- Feeds hot oil to 29 separately switched jets, 6.35 mm apart, pointing down.
- Datum: the middle of the nozzle face; x along the row, y along travel, z up.
- A heated block sits on top at z = 34, over y −50 to 7. Oil enters from it by a 7 mm hole at x 0, y −3, sealed by a 9 × 1.5 O-ring; a 4 mm temperature probe hangs from the heated block in this hole, down to z = 22. Its four M4 threads are at y −13.5, x −60.3, −22.2, 15.9 and 54.0.
- Valves: M8 × 0.75, with a 3 mm sealing nose that ends 9.6 mm below the seat. Oil enters round the nose and leaves at its tip. Coils are 18.4 mm wide.
- Nozzles: M5 × 0.5, 4.2 mm of thread. Rows may be staggered in y.
- Oil at 160 °C, 170 °C at most; 6 bar.
- 48 a year.

Coils 18.4 mm wide cannot stand 6.35 mm apart, so every third lane shares a bank. The pitch in a bank is then 19.05 mm. Two banks lie nearly level, one on each side, and the third looks up at 50° past the heated block. The nozzles follow in three rows, at y −7, 0 and 7.

The block is milled from 6061, which spreads heat well and drills cleanly. It is 198 mm long and 34 mm high. One 7.3 mm gallery is drilled from both ends; that is also the tap drill for its M8 × 0.75 plugs. Each lane has a 1.3 mm feed, a 1.5 mm outlet and a 2 mm riser.

The 3 mm sealing bores are reamed 10.3 mm deep, which leaves 0.7 mm under the nose, so only the valve's hexagon seats. The four screw holes fall midway between ports of one level bank. Each bank is faced and drilled in tilted jaws.

The model, in FreeCAD:

```python
"""Valve block."""

import math
import FreeCAD as App
import Part
from FreeCAD import Vector

LANE = 6.35
LANES = 29
BLOCK_L = 198
BLOCK_H = 34
BANK_Y, BANK_Z, BANK_DIP, BANK_REACH = 7, 11, 6, 12  # level banks: where their axes meet the risers, their slope, and how far out the face is
TOP_BANK_Z, TOP_BANK_RISE, TOP_BANK_REACH = 8.2, 50, 24
GALLERY_Z, GALLERY_D, PORT_DEPTH, DUCT_D, RISER_D, FEED_DUCT_D, FEED_OFFSET = 16.5, 7.3, 7, 1.5, 2, 1.3, 2.95
SEAT_D = 3
SEAT_DEPTH = 10.3
SEAT_LEAD = 0.2
PASSAGE_D = 7
PROBE_Y = -3
X, Z = Vector(1, 0, 0), Vector(0, 0, 1)
CLEARANCE = {3: 3.2, 4: 4.5, 5: 6, 6: 7, 8: 9, 10: 11, 12: 13.5, 14: 16, 16: 16.5}
PORT_THREAD = (8, 0.75)
NOZZLE_THREAD = (5, 0.5)


def polar(r, degrees):
    return r * math.cos(math.radians(degrees)), r * math.sin(math.radians(degrees))


# each bank: root, out, reach
BANKS = [(Vector(0, -BANK_Y, BANK_Z), Vector(0, *polar(1, 180 + BANK_DIP)), BANK_REACH),
         (Vector(0, BANK_Y, BANK_Z), Vector(0, *polar(1, -BANK_DIP)), BANK_REACH),
         (Vector(0, 0, TOP_BANK_Z), Vector(0, *polar(1, TOP_BANK_RISE)), TOP_BANK_REACH)]
BLOCK_SCREWS = [(k * LANE, -13.5) for k in (-9.5, -3.5, 2.5, 8.5)]  # between the ports of the level bank at -y
POINT = 0.3  # length of a 118 degree drill's point, in diameters


def tap_drill(thread):
    return round(thread[0] - thread[1] + 0.001, 1)


def tapped(point, along, thread, depth):
    """A blind tapped hole, drilled two pitches deeper than its thread."""
    # Threads are plain, at their major diameter.
    major = Part.makeCylinder(thread[0] / 2, depth, point, along)
    return major.fuse(Part.makeCylinder(tap_drill(thread) / 2, round(depth + 2 * thread[1], 1), point, along))


def drilled(point, along, d, depth):
    """A blind hole with a drill's point at its end."""
    hole = Part.makeCylinder(d / 2, depth, point, along)
    return hole.fuse(Part.makeCone(d / 2, 0, POINT * d, point + along * depth, along))


def bank_face(bank, z):
    """The point (y, z) of a bank's face at a height."""
    root, out, reach = bank
    middle = root + out * reach
    return middle.y - (z - middle.z) * out.z / out.y, z


GAPS = [bank_face(BANKS[2], z)[0] - bank_face(BANKS[1], z)[0] for z in (0, BLOCK_H)]
VALVE_BLOCK_SECTION = [bank_face(BANKS[0], 0), bank_face(BANKS[1], 0), bank_face(BANKS[1], BLOCK_H * GAPS[0] / (GAPS[0] - GAPS[1])), bank_face(BANKS[2], BLOCK_H), bank_face(BANKS[0], BLOCK_H)]

corners = [Vector(-BLOCK_L / 2, y, z) for y, z in VALVE_BLOCK_SECTION]
part = Part.Face(Part.makePolygon(corners + corners[:1])).extrude(X * BLOCK_L)

# the gallery, threaded at both ends
part = part.cut(Part.makeCylinder(GALLERY_D / 2, BLOCK_L, Vector(-BLOCK_L / 2, 0, GALLERY_Z), X))
part = part.cut([Part.makeCylinder(PORT_THREAD[0] / 2, 7.5, Vector(s * BLOCK_L / 2, 0, GALLERY_Z), X * -s) for s in (-1, 1)])

probe = Vector(0, PROBE_Y, BLOCK_H)
part = part.cut(Part.makeCylinder(PASSAGE_D / 2, BLOCK_H - GALLERY_Z - 1, probe, -Z))
part = part.cut(Part.makeCylinder(12 / 2, 1.2, probe, -Z))  # seat of the 9 x 1.5 O-ring
part = part.cut([Part.makeCylinder(CLEARANCE[4] / 2, BLOCK_H + 1, Vector(x, y, 0), Z) for x, y in BLOCK_SCREWS])

# each lane: the valve's port and sealing bore, its feed from the gallery, its outlet, the riser and the nozzle's thread
ports, seats, feeds, ducts, risers, nozzles, leads = [], [], [], [], [], [], []
for k in range(LANES):
    root, out, reach = BANKS[k % 3]
    root = root + X * ((k - LANES // 2) * LANE)
    port = root + out * reach
    foot = Vector(root.x, root.y, 0)
    feed = port + X.cross(out) * math.copysign(FEED_OFFSET, out.y)
    feed_depth = round(reach - (Z * GALLERY_Z - root).dot(out) - 1, 1)

    ports.append(tapped(port, -out, PORT_THREAD, PORT_DEPTH - 1.5))
    seats.append(Part.makeCylinder(SEAT_D / 2, SEAT_DEPTH, port, -out))
    feeds.append(drilled(feed, -out, FEED_DUCT_D, feed_depth))
    ducts.append(drilled(port, -out, DUCT_D, reach))
    risers.append(drilled(foot, Z, RISER_D, root.z))
    nozzles.append(tapped(foot, Z, NOZZLE_THREAD, 5))
    leads.append(Part.makeCone(SEAT_D / 2 + SEAT_LEAD, SEAT_D / 2, SEAT_LEAD / math.tan(math.radians(30)), port - out * PORT_DEPTH, -out))

for tools in (ports, seats, feeds, ducts, risers, nozzles, leads):
    part = part.cut(tools)

result = part
Part.show(result)
```
